A finger-set needle valve meters clean nitrogen into a vacuum chamber: 24 l/min at 1 bar in one place, 13 l/min in another, and up to 3 bar if a regulator fails. This is its body. It is welded by an orbital head into a line of 6 × 1 mm tube, with its ends 18 mm either side of the needle's axis. Heights count from the line's axis. Shut, the needle's 20° taper is 2 mm thick at 3.2 mm. A bonnet with an M10 × 1 thread reaches down to 5.5 mm, and its shoulder sits at 13 mm. Under the shoulder come a 10.7 mm collar, 1 mm long, and an O-ring 8 × 1.5 mm, which must not be cut on the way in. 200 are needed a year.

The gas has to come up under the needle and leave beside it, in a body small enough for a tube line. Two 4 mm bores enter from the ends and stop short of each other. A 2 mm port rises from the inlet in the middle of the floor; a second one, 3.2 mm aside, drops into the outlet. Wide open, the first alone would pass about 3.1 × 0.2 × 2 bar × 60 × 0.7 = 52 l/min. The second, just as wide, lies behind it and leaves about 0.8 × 52 = 42 l/min, 1.7 times the larger need.

The block is 18 × 18 × 19 mm, and 9 mm of 6 mm spigot on each side gives the welding head its grip. The ring's seat is 10.8 mm wide and 3 mm deep. Its 20° lead-in opens to 11.6 mm with rounded edges, so the ring closes gradually.

It is milled from 316L to match the tube. Port, thread and seat are cut in one set-up, because the needle must stand true to its port.

CAD program (CadQuery, mm):

```python
"""Metering valve body."""

import math
import cadquery as cq

UNDERCUT_DEEP = 1.6
TAP_LEAD = 1.5
FLARE, FLARE_ANGLE, FLARE_R = 0.4, 20, 0.2  # the lead-in of a ring's seat over a thread, ISO 3601-2: wider than the ring, with both edges rounded
RING_COLLAR_L = 1
TUBE_D, TUBE_WALL = 6, 1
TUBE_BORE = TUBE_D - 2 * TUBE_WALL
SMALL_GROOVE_W = 2
SMALL_GROOVE_DEEP = 1.2
METERING_L = 36
METERING_BLOCK = (18, 18, -6, 13)
METERING_FLOOR = 3.2
METERING_PORT = 2
METERING_OUTLET = 3.2
METERING_THREAD = (10, 1)  # d, pitch
FLARE_L = FLARE / math.tan(math.radians(FLARE_ANGLE))
RING_SEAT_DEEP = RING_COLLAR_L + SMALL_GROOVE_W


def rod(d, z0, z1):
    return cq.Workplane("XY", origin=(0, 0, z0)).circle(d / 2).extrude(z1 - z0)


def rod_x(d, x0, x1):
    return cq.Workplane("YZ", origin=(x0, 0, 0)).circle(d / 2).extrude(x1 - x0)


def ring_seat(thread):
    """The counterbore for a small O-ring that lies in the relief of this thread."""
    d, pitch = thread
    return d - UNDERCUT_DEEP * pitch + 2 * SMALL_GROOVE_DEEP


def flared_seat(body, thread, mouth):
    """That counterbore with its lead-in, in a face that looks up at the height mouth."""
    r, floor = ring_seat(thread) / 2, mouth - RING_SEAT_DEEP
    seat = (
        cq.Workplane("XZ")
        .polyline([(0, floor), (r, floor), (r, mouth - FLARE_L), (r + FLARE, mouth), (0, mouth)])
        .close()
        .revolve(360, (0, 0, 0), (0, 1, 0))
    )
    return (
        body.cut(seat)
        .edges("%CIRCLE")
        .filter(lambda e: e.radius() > r - 0.01 and e.Center().z > mouth - FLARE_L - 0.01)
        .fillet(FLARE_R)
    )


def threaded_bore(body, thread, floor, mouth):
    """Flat at its floor, and tapped as deep as a tap goes."""
    d, pitch = thread
    return body.cut(rod(d - pitch, floor, mouth)).cut(rod(d, floor + TAP_LEAD * pitch, mouth))


def valve_block(length, size, floor, port, outlet):
    """A block with two weld ends. The inlet comes up through the seat, in the middle of the floor; the outlet leaves beside it."""
    long, wide, low, top = size
    ports = cq.Workplane("XY").pushPoints([(0, 0), (outlet, 0)]).circle(port / 2).extrude(floor)
    return (
        cq.Workplane("XY", origin=(0, 0, (low + top) / 2))
        .box(long, wide, top - low)
        .edges("|X")
        .fillet(1)
        .union(rod_x(TUBE_D, -length / 2, length / 2))
        .cut(rod_x(TUBE_BORE, -length / 2, 0))
        .cut(rod_x(TUBE_BORE, outlet, length / 2))
        .cut(ports)
    )


def make_metering_valve_body():
    body = valve_block(METERING_L, METERING_BLOCK, METERING_FLOOR, METERING_PORT, METERING_OUTLET)
    body = threaded_bore(body, METERING_THREAD, METERING_FLOOR, METERING_BLOCK[3])
    return flared_seat(body, METERING_THREAD, METERING_BLOCK[3])


result = make_metering_valve_body()
```
